We need the last gear of a toy car's drive together with the shaft that carries the wheel, 400,000 a year.

Measure along the axle from the car's middle. An acetal pinion of 10 teeth, module 0.6, shifted out by 0.35, runs 13.8 mm from the axle, from 25.0 to 29.5 mm. The wheel moulded with it, 19.1 mm across, runs on from there to 32.5 mm. The stage must give 3.6:1. The case has thrust faces at 24.6 and 37.4 mm. Its inner bore runs from 24.6 back to 20.5 mm and narrows from 6.29 to 6.2. The outer one runs from 37.4 to 50 mm and narrows from 6.46 to 6.2.

The wheel's socket is round from 50.6 to 56.2 mm and narrows from 6.07 to 5.95. From there to its floor at 63 it suits a 5.4 mm shaft with flats 3.7 apart. A pocket in the floor, 5.2 mm along the flats, 1.8 mm wide and 0.6 mm deep, leaves room for a gate's scar. A 1.7 mm thread-forming screw enters 5 mm into the shaft's end.

Stall torque is 0.06 N m. The wheel adds 25 N at 63 mm, and side thrust both ways.

Gear and shaft in one moulding need no joint to carry the torque. Nylon is tough enough for the shaft and runs well against the acetal pinion.

The ratio gives 36 teeth, shifted in by 0.35 to suit the pinion. At stall the teeth carry 60 / 10.8 = 5.6 N over a 3.8 mm face, only some 8 MPa.

The shaft is what needs care. Where it leaves the bearing at 50 mm it is 5.9 mm thick with a 2.7 mm bore, and 25 N × 13 mm / 19.6 mm³ gives 17 MPa. The bore costs little strength and keeps the walls even, so the journals do not sink.

The hub's two shoulders stand 0.2 mm from the case's faces and take the side thrust. The round part runs on to 56 mm, so the wheel's socket bears on it; the flats beyond pass the torque. A 6 mm deep pilot in the end takes the screw. The gate sits on that end, away from the teeth.

The part in build123d (millimetres):

```python
"""Output gear. Gear and wheel shaft in one; the hub's two shoulders take the side thrust."""

import math
from build123d import *

def sin(angle):
    return math.sin(math.radians(angle))


def cos(angle):
    return math.cos(math.radians(angle))


def tan(angle):
    return math.tan(math.radians(angle))


WALL = 1.5
CORE_DRAFT = 0.6
PILOT_D = 1.75
HALF_TRACK = 63
HUB_SEAT_Z = 3
SHAFT_D, SHAFT_FLATS = 5.4, 3.7  # the standard double-flat shaft of toy wheels
WHEEL_SCREW_L = 8
WHEEL_PILOT_D = 1.35
SHAFT_END = HALF_TRACK + HUB_SEAT_Z - 2 * WALL
STAGES = [(0.5, 10, 36), (0.5, 10, 37), (0.6, 10, 36)]  # module, pinion, wheel; from the motor to the axle
SHIFT, BACKLASH = 0.35, 0.1
POCKET_Z = 24.6
COVER_Z = 37.4
OUTPUT_TEETH = (25.1, 28.9)
GEAR_PLAY = 0.2
JOURNAL_D = 6
OUTPUT_HUB_D = 7.7
JOURNAL_Z = (21, 56)


def posts(places, d, root, tip, draft=CORE_DRAFT, mode=Mode.ADD):
    """Round bosses along z: d across at the tip, wider toward the root by their draft."""
    length, on_end = abs(tip - root), (Align.CENTER, Align.CENTER, Align.MIN)
    radii = (d / 2 + length * tan(draft), d / 2)[::1 if tip > root else -1]
    with Locations(*[(x, y, min(root, tip)) for x, y in places]):
        if draft:
            Cone(*radii, length, align=on_end, mode=mode)
        else:
            Cylinder(d / 2, length, align=on_end, mode=mode)


def bores(places, d, mouth, floor, draft=0.0):
    """Cored holes along z, d across at the floor."""
    posts(places, d, mouth, floor, draft, Mode.SUBTRACT)


def lead_in(places, d, mouth, way, size=0.3):
    """The chamfer at the mouth of a hole that runs up (way 1) or down (-1)."""
    bores(places, d - 0.1, mouth, mouth + way * (size + 0.05), 45)


def pilots(places, mouth, floor, d=PILOT_D):
    bores(places, d - 2 * abs(floor - mouth) * tan(CORE_DRAFT), mouth, floor, CORE_DRAFT)
    lead_in(places, d, mouth, math.copysign(1, floor - mouth))


def shaft_section(z, play=0.0):
    with BuildSketch(Plane.XY.offset(z)) as sketch:
        Circle((SHAFT_D + play) / 2)
        Rectangle(2 * SHAFT_D, SHAFT_FLATS + play, mode=Mode.INTERSECT)
    return sketch.sketch


AXIS = [(0, 0)]


def tip_radius(module, teeth, shift):
    return module * (teeth / 2 + 0.95 + shift)


def teeth_section(stage, wheel, z):
    """Involute teeth at 20 degrees, one of them on +x. The pinion is shifted out, its wheel in."""
    module, teeth, shift = STAGES[stage][0], STAGES[stage][2 if wheel else 1], -SHIFT if wheel else SHIFT
    pitch = module * teeth / 2
    base, root, tip = pitch * cos(20), pitch - module * (1.25 - shift), tip_radius(module, teeth, shift)
    involute = lambda r: math.degrees(math.tan(a := math.acos(min(base / r, 1))) - a)
    thickness = module * (math.pi / 2 + 2 * shift * tan(20)) - BACKLASH / 2
    half = lambda r: math.degrees(thickness / 2 / pitch) + involute(pitch) - involute(r)
    at = lambda r, angle: (r * cos(angle), r * sin(angle))
    start = max(base, root)
    with BuildSketch(Plane.XY.offset(z)) as sketch:
        with BuildLine():
            for middle in (k * 360 / teeth for k in range(teeth)):
                for side in (-1, 1):
                    ThreePointArc(*(at(r, middle + side * half(r)) for r in (start, 0.55 * start + 0.45 * tip, tip)))
                    if start > root:
                        Line(at(root, middle + side * half(start)), at(start, middle + side * half(start)))
                Line(at(tip, middle - half(tip)), at(tip, middle + half(tip)))
                Line(at(root, middle + half(start)), at(root, middle + 360 / teeth - half(start)))
        make_face()
    return sketch.sketch


with BuildPart() as gear:
    extrude(teeth_section(2, True, OUTPUT_TEETH[0]), OUTPUT_TEETH[1] - OUTPUT_TEETH[0])
    for face, floor in ((OUTPUT_TEETH[0], OUTPUT_TEETH[0] + 0.9), (OUTPUT_TEETH[1], OUTPUT_TEETH[1] - 0.9)):
        bores(AXIS, 16, face, floor, 10)
    posts(AXIS, OUTPUT_HUB_D, OUTPUT_TEETH[0] + 1, POCKET_Z + GEAR_PLAY, 0)
    posts(AXIS, OUTPUT_HUB_D - 0.2, OUTPUT_TEETH[1] - 1, COVER_Z - GEAR_PLAY)
    posts(AXIS, JOURNAL_D, POCKET_Z + 1, JOURNAL_Z[0], 0)
    posts(AXIS, JOURNAL_D - 0.2, COVER_Z - 1, JOURNAL_Z[1])
    extrude(shaft_section(JOURNAL_Z[1]), SHAFT_END - JOURNAL_Z[1], taper=CORE_DRAFT)
    chamfer(gear.edges().group_by(Axis.Z)[0], 0.3)
    chamfer(gear.faces().sort_by(Axis.Z)[-1].edges(), 0.3)
    bores(AXIS, 2.6, JOURNAL_Z[0], JOURNAL_Z[1] - 1.5, CORE_DRAFT)
    pilots(AXIS, SHAFT_END, SHAFT_END - WHEEL_SCREW_L + 2, WHEEL_PILOT_D)

result = gear.part
```
